Front panel of a server power supply, between two case walls. It lets the cooling air out and carries the handle. Positions in mm: y from the near wall's outside, z from the underside.
- Wall inner faces y 1 and 67; floor top z 1, corner bends 1 inside radius; lid underside z 78, its skirt inside the far wall down to z 66.5.
- Fixings through the walls, 5.3 behind the front face: near z 13 and 68.7, far z 12.5 and 60.
- Handle screws, 2.9 thick: y/z 17/26 and 17/53; 80 N pull or push.
- C14 inlet: cut-out 27.5 x 20 at 42.5/59, snaps made for 1.5 sheet.
- Lamp: 5 mm hole at 17/72.
- Latch leaf, 26 high, centred z 29.5, inner face y 66.2: must move in 3.8 and stop there.
- Openings at most 5 wide, as much open area as possible.
- Indoor air; 200,000 a year.

The inlet's snaps fix the sheet at 1.5 mm. Because the handle pulls on a panel full of holes, I choose S355MC for its guaranteed yield point. It is the cold-forming grade and takes the flanges' 1.2 mm inside bends; plain S355 wants about 2.5 mm and could crack. The panel is made in a progressive die and zinc-plated afterwards, which also covers the cut edges.

Vents are 5 mm square with 0.75 mm corner radii, at 6.5 mm pitch: 24.5 / 42.25 = 58% open, with webs as wide as the sheet is thick. Near the inlet, lamp, handle screws and latch they are cut short, so that at least 1.5 mm stays round each.

Two flanges, 9.5 mm deep, take four 2 mm rivets. The near pair takes 61 of the 80 N, 10 MPa. Bending round the handle's feet is the real load and is to be tested. The flanges start at z 3, above the floor's bends, and the far one ends at z 66.4, under the lid's skirt. A notch 27 mm high, open to the far side, ends at y 62.4 and is the latch's stop.

CAD program (FreeCAD, mm):

```python
"""Vent panel."""

from math import radians, sin
import FreeCAD as App
import Part
from FreeCAD import Vector

W = 68
H = 79
T, BEND_R = 1, 1
SKIRT_Z = 66.5
LEDGE_Z, COVER_GAP = SKIRT_Z - 0.1, 0.5  # the end panels' flanges carry the skirt, so the cover slides clear over the panels
VENT = 5
PANEL_T, PANEL_R, VENT_GRID = 1.5, 1.2, (9, 11)  # the vent panel carries the handle
VENT_FLANGE, VENT_RIVET_X = 9.5, 5.3
RIVET_HOLE = 2.1
M3_CLEAR = 3.2
HANDLE_Y = 17
HANDLE_Z = H / 2
HANDLE_SPAN = 27
LATCH_Z = 29.5
LEAF_T = 0.8
LEAF_W = 26
FLEX_X, FLEX_ANGLE = 40, 5.5  # the latch leaf swings about a point 40 behind the front face, which brings it in by 3.8 at the panel
LEAF_Y = W - T - LEAF_T / 2
LATCH_STOP_Y = LEAF_Y - LEAF_T / 2 - FLEX_X * sin(radians(FLEX_ANGLE))
INLET_Y = 42.5
INLET_Z = 59
INLET_CUT = (27.5, 20)
LAMP_AT = (HANDLE_Y, 72)
LAMP_D = 5

NEAR_RIVETS = [(VENT_RIVET_X, 13), (VENT_RIVET_X, 68.7)]
FAR_RIVETS = [(VENT_RIVET_X, 12.5), (VENT_RIVET_X, 60)]
HANDLE_FEET = [(HANDLE_Y, HANDLE_Z + s * HANDLE_SPAN / 2) for s in (-1, 1)]


def rect(u, v, depth, r=0):
    """A rectangular block between the limits u in y and v in z, from x = 0 to the depth."""
    block = Part.makeBox(depth, u[1] - u[0], v[1] - v[0], Vector(0, u[0], v[0]))
    if r:
        block = block.makeFillet(r, [e for e in block.Edges if e.BoundBox.XLength > depth / 2])
    return block


def about(middle, size):
    return middle - size / 2, middle + size / 2


def vents():
    """The limits in y and z of each vent. They stop short of the inlet, the lamp, the handle's feet and the latch's notch."""
    kept = [((INLET_Y, INLET_Z), INLET_CUT), (LAMP_AT, (LAMP_D, LAMP_D)), ((W, LATCH_Z), (2 * (W - LATCH_STOP_Y), LEAF_W + 1))]
    kept += [(foot, (VENT, VENT - 1)) for foot in HANDLE_FEET]
    pitch = VENT + PANEL_T
    columns, rows = VENT_GRID
    for i in range(columns):
        for j in range(rows):
            u = about(W / 2 + (i - (columns - 1) / 2) * pitch, VENT)
            v = about(H / 2 + (j - (rows - 1) / 2) * pitch, VENT)
            for (y, z), (w, h) in kept:
                (left, right), (low, high) = about(y, w + 2 * PANEL_T), about(z, h + 2 * PANEL_T)
                if left < u[1] and right > u[0] and low < v[1] and high > v[0]:
                    rests = [((u[0], left), v), ((right, u[1]), v), (u, (v[0], low)), (u, (high, v[1]))]
                    u, v = max(rests, key=lambda r: (r[0][1] - r[0][0]) * (r[1][1] - r[1][0]))
            if min(u[1] - u[0], v[1] - v[0]) > VENT / 2:
                yield u, v


def upright_edges(shape, x):
    """The edges along z at the given x."""
    return [e for e in shape.Edges if e.BoundBox.ZLength > 1 and abs(e.CenterOfMass.x - x) < 1e-4]


edge, play = T + PANEL_T + PANEL_R, 0.2
inner = T + PANEL_T
profile = [
    (VENT_FLANGE, T), (0, T), (0, W - T), (VENT_FLANGE, W - T),
    (VENT_FLANGE, W - inner), (PANEL_T, W - inner), (PANEL_T, inner), (VENT_FLANGE, inner),
]
outline = Part.makePolygon([Vector(x, y, T + play) for x, y in profile + profile[:1]])
panel = Part.Face(outline).extrude(Vector(0, 0, H - 2 * T - play - COVER_GAP))
panel = panel.makeFillet(PANEL_R, upright_edges(panel, PANEL_T))
panel = panel.makeFillet(PANEL_R + PANEL_T, upright_edges(panel, 0))

# the flanges clear the base's bends and the skirt; the notch stops the latch
panel = panel.cut([
    rect((0, edge), (0, 2 * T + BEND_R), VENT_FLANGE),
    rect((W - edge, W), (0, 2 * T + BEND_R), VENT_FLANGE),
    rect((W - edge, W), (LEDGE_Z, H), VENT_FLANGE),
    rect((LATCH_STOP_Y, W + T), about(LATCH_Z, LEAF_W + 1), VENT_FLANGE, 0.5),
])

openings = [rect(u, v, PANEL_T, PANEL_T / 2) for u, v in vents()]
openings.append(rect(about(INLET_Y, INLET_CUT[0]), about(INLET_Z, INLET_CUT[1]), PANEL_T, 1))
openings.append(Part.makeCylinder(LAMP_D / 2, PANEL_T, Vector(0, *LAMP_AT), Vector(1, 0, 0)))
for y, z in HANDLE_FEET:
    openings.append(Part.makeCylinder(M3_CLEAR / 2, PANEL_T, Vector(0, y, z), Vector(1, 0, 0)))
panel = panel.cut(openings)

rivets = [Part.makeCylinder(RIVET_HOLE / 2, T + PANEL_T, Vector(x, 0, z), Vector(0, 1, 0)) for x, z in NEAR_RIVETS]
rivets += [Part.makeCylinder(RIVET_HOLE / 2, T + PANEL_T, Vector(x, W, z), Vector(0, -1, 0)) for x, z in FAR_RIVETS]
panel = panel.cut(rivets)

result = panel
Part.show(result)
```
